This piece carries the drive-end bearing of a servo motor and bolts the motor to its machine. Measured rearward from the mounting face, the machine takes a 70 h7 pilot from −3 to 0 and four M6 screws with 12 mm washers, entered from behind on a 90 mm circle within an 80 mm square. A 20 x 47 x 14 bearing starts at −0.5 and enters from behind; its clamp ring, 64 mm across, has four M3 screws on a 55 mm circle, on the square's centrelines. A circlip needing 29 mm enters from the front.

At 18 mm the frame begins, 79.6 mm square with a 75.05 mm bore, four M4 screws at (21, 36) and its quarter turns, and a 3 mm dowel at (−21, 36). Resin 70.6 mm across starts at 16 mm and fills the bore from 22.3 mm. Expect 519 N radially and 215 N axially on the bearing, 7.16 N·m, 110 °C and wash-down; 30,000 a year.

The bearing must sit true to both the pilot and the frame, in a shape full of pockets. At 30,000 a year that suits a die casting in A380, with 0.5 mm of stock where it is turned.

The seat is 46.98 mm, 0.02 mm tight when cold. It ends 0.2 mm short of the bearing's rear face, so the clamp ring bears on the bearing and not on the casting. The nose is bored to 30 mm for the circlip.

Pockets from the front leave at least 4 mm of wall round the seat. The four webs between them, 5.5 mm wide at the front, hold the M3 threads. The ears are 8 mm thick, and flutes behind them leave a 12 mm flat for each washer.

A spigot of 74.99 mm, 4 mm long with a 2 mm wall, centres the frame and fits round the resin. Its groove squeezes a 1 mm O-ring by 0.2 mm. The M4 threads are 9 mm deep and lie outside this seal.

The part in build123d (millimetres):

```python
"""Front bracket."""

import functools
import math
from build123d import *

FLANGE = 80
EAR_T, EAR_R = 8, 7
PILOT_D, PILOT_H = 70, 3
MOUNT_PCD, MOUNT_D, MOUNT_EDGE = 90, 7, 0.5
FRONT_L = 18
FLUTE_AT, FLUTE_R, EAR_ROOT_R = 25.3, 6.5, 0.5  # leaves a flat of 12 round each mounting hole, for an ISO 7089 washer M6
FLUTE_EDGE_R = 2.5
CAST_DRAFT, CORE_DRAFT, CAST_STOCK = 0.8, 3, 0.5
CAST_EDGE_R, CAST_ROOT_R = 0.7, 1
BODY_SCREW_AT = (21, 36)
BODY_TAP_L = 9
DOWEL_AT = (-21, 36)
DOWEL_D = 3
DOWEL_DEPTH = 4
FRONT_BORE_D = 75
SPIGOT_L, SPIGOT_WALL, SPIGOT_PLAY = 4, 2, 0.06
FRONT_MOUTH_D = FRONT_BORE_D + 0.05  # the shrunk-in stator widens the frame's front mouth to this, and the spigot is sized to it
SEAL_GROOVE_W = 1.5
SEAL_GROOVE_DEPTH = 0.8
SEAL_GROOVE_AT = 1.1
LEAD_IN = 0.4
FRONT_BEARING = (20, 47, 14, 28.6)
FRONT_BEARING_Z = -0.5
FRONT_SEAT_D = FRONT_BEARING[1] - 0.02
BEARING_END_Z = FRONT_BEARING_Z + FRONT_BEARING[2]
HUB_FACE_Z = BEARING_END_Z - 0.2  # the narrowest outer ring still stands proud, so that the retainer clamps it
NOSE_BORE_D, RELIEF_D, RELIEF_L = 30, 38, 0.5  # the bore lets in the circlip, and a sleeve that backs the inner ring
POCKET_RADII, POCKET_WEB, POCKET_CORNER_R, POCKET_FLOOR_Z = (27.5, 33.4), 5.5, 2, 10.5  # the wall of 4 round the seat bears the bearing's press fit
FLANGE_POCKET_ENDS, FLANGE_POCKET_DEPTHS = [(12, 36.2, 2.2), (20.5, 34.5, 3.3)], (5.5, 11)  # ends: x, y, radius
CORED_LEAD_D = 3.2
RETAINER_D = 64
RETAINER_PCD = 55
RETAINER_SEAT_D, RETAINER_RIM_Z = RETAINER_D + 0.3, HUB_FACE_Z + 1
RETAINER_TAP_L = 7


def polar(radius, angle):
    return radius * math.cos(math.radians(angle)), radius * math.sin(math.radians(angle))


def turned(point, angle):
    """A point (x, y, ...) turned about the axis."""
    (x, y, *rest), (c, s) = point, polar(1, angle)
    return (round(x * c - y * s, 6), round(x * s + y * c, 6), *rest)


def four(*points):
    return [turned(p, angle) for angle in (0, 90, 180, 270) for p in points]


def lean(height, angle):
    return height * math.tan(math.radians(angle))


def outline(corners):
    """A face through corners (x, y) or (x, y, radius)."""
    area = sum(a[0] * b[1] - a[1] * b[0] for a, b in zip(corners, corners[1:] + corners[:1]))
    with BuildSketch(mode=Mode.PRIVATE) as sketch:
        Polygon(*[c[:2] for c in (corners if area > 0 else corners[::-1])], align=None)
        for x, y, radius in (c for c in corners if len(c) == 3):
            fillet(sketch.vertices().sort_by_distance((x, y, 0))[0], radius)
    return sketch.face()


def teardrop(small, large):
    """A face round two circles (x, y, radius)."""
    heading = math.degrees(math.atan2(large[1] - small[1], large[0] - small[0]))
    flank = math.degrees(math.acos((small[2] - large[2]) / math.dist(small[:2], large[:2])))
    with BuildSketch(mode=Mode.PRIVATE) as sketch:
        with BuildLine():
            tip = CenterArc(small[:2], small[2], heading + flank, 360 - 2 * flank)
            heel = CenterArc(large[:2], large[2], heading - flank, 2 * flank)
            Line(tip @ 1, heel @ 0)
            Line(heel @ 1, tip @ 0)
        make_face()
    return sketch.face()


def revolved(profile):
    """A solid of revolution about z through (radius, z) or (radius, z, corner radius)."""
    with BuildPart(mode=Mode.PRIVATE) as part:
        with BuildSketch(Plane.XZ):
            add(outline(profile))
        revolve(axis=Axis.Z)
    return part.part


def drafted(amount, angle, mode=Mode.ADD):
    """Extrudes the last sketch along z, narrowing by the draft angle."""
    for prism in extrude(amount=amount, mode=Mode.PRIVATE).solids():
        box = prism.bounding_box()
        start = Plane((0, 0, box.min.Z if amount > 0 else box.max.Z), z_dir=(0, 0, amount))
        add(prism.draft([f for f in prism.faces() if abs(f.normal_at().Z) < 0.5], start, angle), mode=mode)


def at_height(part, z):
    return [e for e in part.edges() if abs(e.bounding_box().min.Z - z) < 1e-3 and abs(e.bounding_box().max.Z - z) < 1e-3]


def tapped_hole(d, pitch, depth):
    """A blind tapped hole going down from z = 0: the thread, then the tap drill and its point."""
    core, end = (d - pitch) / 2, depth + 2 * pitch
    return revolved([(0, 0), (d / 2, 0), (d / 2, -depth), (core, -depth), (core, -end), (0, -end - lean(core, 20))])


def dowel_hole(d, depth):
    radius, end = d / 2, depth + 0.6
    return revolved([(0, 0), (radius, 0), (radius, -end), (0, -end - lean(radius, 20))])


def fluted(across, at, radius):
    """Corners of a square with its four corner flutes."""
    half = across / 2
    return four((half, at, FLUTE_EDGE_R), (at, at, radius), (at, half, FLUTE_EDGE_R))


def spigot_profile(bore_d, way):
    """A bracket's spigot with its O-ring groove, from the joint face at z = 0 to the tip."""
    r, root = (bore_d - SPIGOT_PLAY) / 2, bore_d / 2 - SEAL_GROOVE_DEPTH
    near, far = SEAL_GROOVE_AT, SEAL_GROOVE_AT + SEAL_GROOVE_W
    return [(x, way * z) for x, z in [(r, 0), (r, near), (root, near), (root, far), (r, far), (r, SPIGOT_L - LEAD_IN), (r - LEAD_IN, SPIGOT_L)]]


BODY_SCREWS = four(BODY_SCREW_AT)
MOUNT_HOLES, RETAINER_SCREWS = four(polar(MOUNT_PCD / 2, 45)), four((RETAINER_PCD / 2, 0))


@functools.cache
def front_casting():
    """The front bracket as it leaves the die, with stock on the faces that are turned."""
    stock, back = CAST_STOCK, FRONT_L + CAST_STOCK
    spigot, well = FRONT_BORE_D / 2 + stock, FRONT_BORE_D / 2 - SPIGOT_WALL - stock
    seat, recess, gap = FRONT_BEARING[1] / 2 - stock, RETAINER_SEAT_D / 2 - stock, NOSE_BORE_D / 2 - stock
    floor, relief, tip, nose = FRONT_BEARING_Z + stock, RELIEF_D / 2 - stock, back + SPIGOT_L, -PILOT_H - stock
    with BuildPart() as body:
        with BuildSketch(Plane.XY.offset(EAR_T - 2)):
            add(outline(fluted(FLANGE + 1, FLUTE_AT, FLUTE_R)))
            offset(amount=EAR_ROOT_R + 0.2)
        extrude(amount=2)
        with BuildSketch(Plane.XY.offset(EAR_T)) as waist:
            add(outline(fluted(FLANGE + 1, FLUTE_AT, FLUTE_R)))
        drafted(back - EAR_T, CAST_DRAFT)
        fillet([e for e in at_height(body, EAR_T) if waist.sketch.distance_to(e @ 0.5) < 1e-3], EAR_ROOT_R)
        with BuildSketch(Plane.XY.offset(-stock)):
            RectangleRounded(FLANGE, FLANGE, EAR_R)
        drafted(back + 1, CAST_DRAFT, mode=Mode.INTERSECT)
    with BuildPart() as casting:
        with BuildSketch(Plane.XY.offset(-stock)):
            RectangleRounded(FLANGE, FLANGE, EAR_R)
        drafted(EAR_T + stock, CAST_DRAFT)
        fillet(at_height(casting, EAR_T), CAST_EDGE_R)
        add(body.part)
        add(revolved([(0, nose), (PILOT_D / 2 + stock - 0.1, nose), (PILOT_D / 2 + stock + 0.1, -stock), (0, -stock)]))
        add(revolved([(0, back), (spigot + 0.1, back), (spigot - 0.1, tip), (0, tip)]))
        add(revolved([(0, nose), (gap, nose), (gap - 0.2, floor - RELIEF_L), (relief - 0.5, floor - RELIEF_L), (relief + 0.5, floor), (seat - 0.3, floor, stock),
                      (seat + 0.25, HUB_FACE_Z + stock), (recess - 0.1, HUB_FACE_Z + stock, stock), (recess, RETAINER_RIM_Z + stock), (well - 0.2, RETAINER_RIM_Z + stock, stock), (well + 0.2, tip), (0, tip)]), mode=Mode.SUBTRACT)
        with BuildPart(mode=Mode.SUBTRACT) as pockets:
            with BuildSketch(Plane.XY.offset(nose)) as sectors:
                inner, outer = POCKET_RADII
                Circle(outer)
                Circle(inner, mode=Mode.SUBTRACT)
                for angle in (0, 90):
                    Rectangle(FLANGE, POCKET_WEB, rotation=angle, mode=Mode.SUBTRACT)
                fillet(sectors.vertices(), POCKET_CORNER_R)
            drafted(POCKET_FLOOR_Z - nose, CORE_DRAFT)
            fillet(at_height(pockets, POCKET_FLOOR_Z), CAST_ROOT_R)
        for side, depth in zip((1, -1), FLANGE_POCKET_DEPTHS):  # shallow in front of the body screws
            with BuildSketch(Plane.XY.offset(-stock)), PolarLocations(0, 4):
                add(teardrop(*[(side * x, y, r) for x, y, r in FLANGE_POCKET_ENDS]))
            drafted(depth + stock, CORE_DRAFT, mode=Mode.SUBTRACT)
        (x, y, r), (shallow, deep) = FLANGE_POCKET_ENDS[0], FLANGE_POCKET_DEPTHS
        with BuildSketch(Plane.XY.offset(shallow)), Locations(*four((x, y))):
            Circle(r - lean(shallow + stock, CORE_DRAFT) - 0.1)
        drafted(deep - shallow, CORE_DRAFT, mode=Mode.SUBTRACT)
        with BuildSketch(Plane.XY.offset(back)), Locations(*BODY_SCREWS):
            Circle(CORED_LEAD_D / 2)
        drafted(-BODY_TAP_L, CORE_DRAFT - 1, mode=Mode.SUBTRACT)
    return casting.part


def front_face_profile():
    """Turned from the front: pilot and flange face."""
    r = PILOT_D / 2 - 0.01
    return [(0, -PILOT_H), (r - LEAD_IN, -PILOT_H), (r, LEAD_IN - PILOT_H), (r, 0), (FLANGE * 0.7, 0)]


def front_bore_profile():
    """Turned from the rear: the retainer's recess, the bearing's seat, a relief for its seal, and the nose's bore."""
    recess, seat, floor = RETAINER_SEAT_D / 2, FRONT_SEAT_D / 2, FRONT_BEARING_Z
    return [(recess + LEAD_IN, RETAINER_RIM_Z), (recess, RETAINER_RIM_Z - LEAD_IN), (recess, HUB_FACE_Z), (seat + LEAD_IN, HUB_FACE_Z), (seat, HUB_FACE_Z - LEAD_IN), (seat, floor),
            (RELIEF_D / 2, floor), (RELIEF_D / 2, floor - RELIEF_L), (NOSE_BORE_D / 2, floor - RELIEF_L), (NOSE_BORE_D / 2, -PILOT_H)]


well, far = FRONT_BORE_D / 2 - SPIGOT_WALL, FLANGE * 0.7
spigot = [(r, FRONT_L + z) for r, z in spigot_profile(FRONT_MOUTH_D, 1)]
with BuildPart() as part:
    add(front_casting())
    add(revolved([*front_face_profile(), (far, -EAR_T), (0, -EAR_T)]), mode=Mode.SUBTRACT)
    add(revolved([(far, FRONT_L), *spigot, (well, FRONT_L + SPIGOT_L), (well, RETAINER_RIM_Z), *front_bore_profile(),
                  (0, -PILOT_H), (0, 2 * FRONT_L), (far, 2 * FRONT_L)]), mode=Mode.SUBTRACT)
    with Locations(*[(*p, EAR_T) for p in MOUNT_HOLES]):
        CounterSinkHole(MOUNT_D / 2, MOUNT_D / 2 + MOUNT_EDGE, counter_sink_angle=90)
    with Locations(*[(*p, FRONT_L) for p in BODY_SCREWS]):
        add(tapped_hole(4, 0.7, BODY_TAP_L), mode=Mode.SUBTRACT)
    with Locations((*DOWEL_AT, FRONT_L)):
        add(dowel_hole(DOWEL_D, DOWEL_DEPTH), mode=Mode.SUBTRACT)
    with Locations(*[(*p, HUB_FACE_Z) for p in RETAINER_SCREWS]):
        add(tapped_hole(3, 0.5, RETAINER_TAP_L), mode=Mode.SUBTRACT)

result = part.part
```
